After a motor's coils are wound, each slot is still open toward the rotor. A closing strip must keep loose turns from coming through.

Interfaces, per slot:
- The slot is already lined. Two liner lips lie behind the mouth, one each side, and slope 15° away from the rotor toward the middle.
- The gap between the lips is 1.6 mm; the liner's side walls are 3.6 mm apart there.
- Lined length: 55.75 mm.
- The strip is pushed in from one end, between the lips and the finished coils, and must take as little copper space as it can.
- Resin is cast round it later and holds it for good.
- 460 V, up to 140 °C.

Quantity: 72,000 a year.

The strip only has to bridge a 1.6 mm gap until the resin sets, so thin film is enough. PPSU of 0.35 mm insulates, stands the heat and is still stiff enough to push in from the end.

A flat strip would touch the lips only at their edges and waste the space under it. One crease along the middle makes a shallow roof with 15° slopes that lies flat on both lips. The crease also stiffens the strip against buckling on its way in.

It is about 3.3 mm wide on the lip side, which leaves 0.15 mm to the liner at each edge and covers the gap with some 0.8 mm of overlap on both sides. The length is the liner's own, 55.75 mm, so no turn can slip out at the slot's ends. It is creased as a continuous strip and cut off.

The model, in build123d:

```python
"""Slot wedge."""

from math import cos, radians
from build123d import *

SLOTS = 12
LAMINATIONS = 145
LAMINATION_T = 0.35
STACK_L = LAMINATIONS * LAMINATION_T
SLOT_ANGLE = 360 / SLOTS
TOOTH_W = 3
TOOTH_TIP_R = 13.5
LINER_T, LINER_CUFF, WEDGE_PLAY = 0.35, 2.5, 0.15
COIL_FROM_R = TOOTH_TIP_R + 2 * LINER_T


def wedge_section():
    """A shallow roof that lies on both lips of the liner, under the coils."""
    half, edge = SLOT_ANGLE / 2, TOOTH_W / 2 + LINER_T + WEDGE_PLAY
    faces = []
    for r in (TOOTH_TIP_R + LINER_T, COIL_FROM_R):
        x, y, _ = Vector(r, edge).rotate(Axis.Z, -half)
        faces.append([(x, y), (r / cos(radians(half)), 0), (x, -y)])
    with BuildSketch() as section:
        Polygon(*faces[1], *faces[0][::-1], align=None)
    return section.sketch


with BuildPart() as wedge:
    extrude(wedge_section(), STACK_L / 2 + LINER_CUFF, both=True)

result = wedge.part
```
